The tailplane passes right through the tail of the body. Where each body wall crosses it, a rib inside must carry the load from tailplane to wall: about 50 N up or down per wall, at full elevator.

Tailplane section, as mm aft, mm up and corner radius, the same above and below: nose corner at −16, 0, R4.1; 38, ±11, R150; 125, ±11, R900; 248, ±1.

- Wall with its doubler: 3 mm thick, at 5.8° to the line of flight, centred on the rib where it crosses the main spar.
- Skin: 0.8 mm thick, above and below.
- Main spar: 5 wide × 17 high, centred 70 aft, running straight across.
- Rear spar: front face at 186 aft.
- Leading edge: 8 mm dowel, centred 4.5 aft.

Left and right must be the same piece. 200 a year.

The wall presses on the skin along a line that runs 5.8° off the line of flight. If the rib ran straight, the wall would bear on unsupported 0.8 mm skin at both ends. So the rib is turned by the same 5.8° and made as thick as the wall, 3 mm, and lies under it from end to end. It is laser-cut plywood.

Turning it changes the fits. Lengths ahead of and behind the spar grow by 0.5%. The spar's hole is 5.4 mm wide for a 5 mm spar, because the spar crosses 3 mm of wood at an angle. The hole is closed, 17.1 mm high, so the rib is threaded on; 1.65 mm of wood stays above and below it, backed by the spar.

The nose ends in a round seat on the dowel. Three windows save weight. All cuts are square to the sheet, so the same piece serves both sides.

CAD program (CadQuery, mm):

```python
"""Tail centre rib. It lies under a body wall and its doubler from end to end.

x runs forward along the rib, so places aft are negative; z is up."""

import math
import cadquery as cq

PLY = 3  # the rib's plywood
SHEETING = 0.8
FILM = 0.1  # iron-on polyester film
GLUE = 0.1  # of a pin or strip in its seat
NOSE_X, TAPER_X, TAIL_X = 218, -549, -1165
HALF = 70
FLANK = [(NOSE_X, HALF), (TAPER_X, HALF, 150), (TAIL_X, 7)]
HINGE_GAP = 1
STAB_X = -912
STAB_CHORD = 248
ELEVATOR_X = -193
STAB = [(-STAB_CHORD, -1), (-125, -11, 900), (-38, -11, 150), (16, 0, 4.1), (-38, 11, 150), (-125, 11, 900), (-STAB_CHORD, 1)]
STAB_SPAR_X, STAB_SPAR_W, STAB_SPAR_H, STAB_REAR_W, STAB_NOSE_D = -70, 5, 17, 6, 8
STAB_WINDOWS = [(-62, -28), (-118, -78), (-160, -124)]
STAB_RIM = 3.5


def course(corners, inset=0.0, aft=None):
    """A line that turns left at its corners (x, y, radius), moved inward by inset: its start, three points of each arc, its end."""
    points = [cq.Vector(*corner[:2]) for corner in corners]
    ways = [(b - a).normalized() for a, b in zip(points, points[1:])]
    inward = [cq.Vector(-way.y, way.x) for way in ways]
    arcs = []
    for k, (_, _, radius) in enumerate(corners[1:-1]):
        lead = radius * math.tan(ways[k].getAngle(ways[k + 1]) / 2)
        centre = points[k + 1] - ways[k] * lead + inward[k] * radius
        arcs.append([centre - n * (radius - inset) for n in (inward[k], (inward[k] + inward[k + 1]).normalized(), inward[k + 1])])
    ends = []
    for k in (0, -1):
        moved = points[k] + inward[k] * inset
        ends.append(moved + ways[k] * (((points[k].x if aft is None else aft) - moved.x) / ways[k].x))
    return ends[0], arcs, ends[1]


def height(corners, x, inset=0.0):
    """Where such a line passes x."""
    start, arcs, end = course(corners, inset)
    for (a, m, b), corner in zip(arcs, corners[1:]):
        if min(a.x, b.x) <= x <= max(a.x, b.x):
            radius = corner[2] - inset
            centre = m + ((a + b) * 0.5 - m).normalized() * radius
            return centre.y + math.copysign(math.sqrt(radius**2 - (x - centre.x) ** 2), m.y - centre.y)
    flats = list(zip([start] + [arc[2] for arc in arcs], [arc[0] for arc in arcs] + [end]))
    a, b = min(flats, key=lambda flat: abs(x - flat[0].x) + abs(x - flat[1].x) - abs(flat[0].x - flat[1].x))
    return a.y + (b.y - a.y) * (x - a.x) / (b.x - a.x)


def slope(corners, x):
    return math.degrees(math.atan2(height(corners, x + 0.1) - height(corners, x - 0.1), 0.2))


def wedge(section, x0, x1, inset=0.0):
    """Four corners, above and below at two places along a section, moved inward by inset."""
    nose = len(section) // 2
    return [(x, height(line, x, inset)) for line, x in ((section[nose:], x0), (section[nose:], x1), (section[: nose + 1], x1), (section[: nose + 1], x0))]


STAB_BACK = ELEVATOR_X + HINGE_GAP
STAB_NOSE_X = course(STAB)[1][2][1].x - FILM - STAB_NOSE_D / 2
TAPER = slope(FLANK, STAB_X)
inset = SHEETING
thickness = PLY
skew = TAPER

slack = thickness / 2 * math.tan(math.radians(skew))
rear, nose = (STAB_SPAR_X + (x - STAB_SPAR_X) / math.cos(math.radians(skew)) + end * slack for x, end in ((STAB_BACK + STAB_REAR_W, 1), (STAB_NOSE_X, -1)))

holes = cq.Workplane("XZ")
for x0, x1 in STAB_WINDOWS:
    holes = holes.polyline(wedge(STAB, x1, x0, STAB_RIM)).close()
holes = holes.extrude(thickness / 2, both=True).edges("|Y").fillet(2)

# The outline runs forward below, up the cut-off nose and back above
start, arcs, end = course(STAB, inset, rear)
front = nose - 2.5
front_half = height(STAB[len(STAB) // 2 :], front, inset)
outline = cq.Workplane("XZ").moveTo(start.x, start.y)
for a, m, b in arcs[:2]:
    outline = outline.lineTo(a.x, a.y).threePointArc((m.x, m.y), (b.x, b.y))
outline = outline.lineTo(front, -front_half).lineTo(front, front_half)
for a, m, b in arcs[3:]:
    outline = outline.lineTo(a.x, a.y).threePointArc((m.x, m.y), (b.x, b.y))
outline = outline.lineTo(end.x, end.y).close()

nose_seat = cq.Workplane("XZ").moveTo(nose, 0).circle((STAB_NOSE_D + GLUE / 2) / 2).extrude(thickness, both=True)
spar_slot = (
    cq.Workplane("XZ")
    .moveTo(STAB_SPAR_X, 0)
    .rect(STAB_SPAR_W + GLUE + 2 * slack, STAB_SPAR_H + GLUE)
    .extrude(thickness, both=True)
)

result = outline.extrude(thickness / 2, both=True).cut(holes).cut(nose_seat).cut(spar_slot)
```
